Please design the arm that turns a servo's output into a push or pull on a linkage.

Heights count from the hub's underside, on the shaft's axis. The shaft has the standard 25-tooth spline: 5.9 mm over the teeth, 5.36 at the roots, vees of 100°. It ends at height 3, tapers to 5.3 over the last 1.0, and takes an M3 x 6 pan-head screw, head 5.6 across. A fixed collar 10 mm across lies 0.7 below the datum.

Links have 2 mm pins. The furthest works at 29 mm from the axis, and users want four shorter settings, the nearest at 18 mm or less.

The shaft stalls at 3.4 N·m, either way, so the link pulls 117 N at 29 mm. There must be no play on the spline. It works outdoors in spray. One per servo, 4,000 a year.

With 117 N at 29 mm, the arm bends most beside the hub. There it is about 9 mm wide and 2.6 thick, and sees 81 MPa. 6061-T6 bears three times that, so I mill the horn from flat bar and anodise it against spray.

The spline is the tighter spot. The socket is broached to the shaft's own flanks, so it has no play, and a 6 mm mouth leads it on. About 1.7 mm of full-height teeth carry 3.4 N·m at some 115 MPa. If the vees ran right down to the socket's floor, a broach would have no room for its chips there. So the socket has a relief groove 6 mm across, from height 2.5 to 3. The shaft's full-height teeth end at 2, so nothing is lost.

The hub is 9.6 across and 5.4 high. The socket is 3 deep, and a counterbore of 6.5 x 1.6 takes the screw's head. Between them 0.8 of metal is clamped on the shaft's end.

The arm sits at the top of the hub and tapers to a 3 mm tip radius. Five holes at 3.15 pitch run from 29 to 16.4 mm, each with a small countersink. A hole of 2.0 would leave a 2 mm pin no play, and anodising narrows it by another 0.01 or so. They are drilled 2.05 instead, which leaves about 0.04, so that the links turn freely.

The model, in build123d:

```python
"""Horn."""

import math
from build123d import *

EDGE = 0.15  # break on the edges of the top and of the hub's underside, and on the link holes
SPLINE_TEETH = 25
SPLINE_D = 5.9
VEE_APEX_D = 5.3
VEE_ANGLE = 100
HUB_D, HUB_H, ARM_T, TIP_R, REACH = 9.6, 5.4, 2.6, 3, 29
LINK_HOLE_D, LINK_PITCH, LINK_COUNT = 2.05, 3.15, 5  # 2 mm pins turn freely, even after anodising
HORN_BORE_D, HORN_BORE_H = 6.5, 1.6
SOCKET_H, SOCKET_PILOT_D, SOCKET_MOUTH_D, HORN_HOLE_D = 3, 5.4, 6, 3.2
SOCKET_RELIEF_D, SOCKET_RELIEF_H = 6, 0.5  # groove at the socket's floor, for the broach's chips
UP = (Align.CENTER, Align.CENTER, Align.MIN)
LINK_HOLES = [(REACH - k * LINK_PITCH, 0) for k in range(LINK_COUNT)]


def level(z):
    return Plane.XY.offset(z)


def polar(radius, degrees):
    return radius * math.cos(math.radians(degrees)), radius * math.sin(math.radians(degrees))


def rim(part, z):
    """The outer edges of the flat faces at height z."""
    return [edge for face in part.faces().filter_by(Plane.XY) if abs(face.center().Z - z) < 1e-4 for edge in face.outer_wire().edges()]


def spline_points(root_d):
    """Corners of the 25 vees; shaft and horn share their flanks, so that the horn has no play."""
    slope = math.tan(math.radians(VEE_ANGLE / 2))
    vee = [Vector(d / 2, side * slope * (d - VEE_APEX_D) / 2) for d, side in ((SPLINE_D, -1), (root_d, -1), (root_d, 1), (SPLINE_D, 1))]
    corners = [corner.rotate(Axis.Z, 360 * k / SPLINE_TEETH) for k in range(SPLINE_TEETH) for corner in vee]
    return [(corner.X, corner.Y) for corner in corners]


def horn_outline():
    taper = math.degrees(math.asin((HUB_D / 2 - TIP_R) / REACH))
    hub_x, hub_y = polar(HUB_D / 2, 90 - taper)
    tip_x, tip_y = polar(TIP_R, 90 - taper)
    with BuildSketch() as outline:
        with BuildLine():
            ThreePointArc((hub_x, hub_y), (-HUB_D / 2, 0), (hub_x, -hub_y))
            Line((hub_x, -hub_y), (REACH + tip_x, -tip_y))
            ThreePointArc((REACH + tip_x, -tip_y), (REACH + TIP_R, 0), (REACH + tip_x, tip_y))
            Line((REACH + tip_x, tip_y), (hub_x, hub_y))
        make_face()
    return outline.sketch


with BuildPart() as horn:
    with BuildSketch(level(HUB_H - ARM_T)):
        add(horn_outline())
    extrude(amount=ARM_T)
    Cylinder(HUB_D / 2, HUB_H - ARM_T, align=UP)
    chamfer(rim(horn, HUB_H) + rim(horn, 0), EDGE)
    with Locations((0, 0, HUB_H)):
        CounterBoreHole(HORN_HOLE_D / 2, HORN_BORE_D / 2, HORN_BORE_H)
        with Locations(*LINK_HOLES):
            CounterSinkHole(LINK_HOLE_D / 2, LINK_HOLE_D / 2 + EDGE, counter_sink_angle=90)
    # Socket for the 25T spline, with its lead-in
    with BuildSketch():
        Polygon(*spline_points(SOCKET_PILOT_D), align=None)
    extrude(amount=SOCKET_H, mode=Mode.SUBTRACT)
    with Locations((0, 0, SOCKET_H - SOCKET_RELIEF_H)):
        Cylinder(SOCKET_RELIEF_D / 2, SOCKET_RELIEF_H, align=UP, mode=Mode.SUBTRACT)
    Cone(SOCKET_MOUTH_D / 2, 0, SOCKET_MOUTH_D / 2, align=UP, mode=Mode.SUBTRACT)

result = horn.part
```
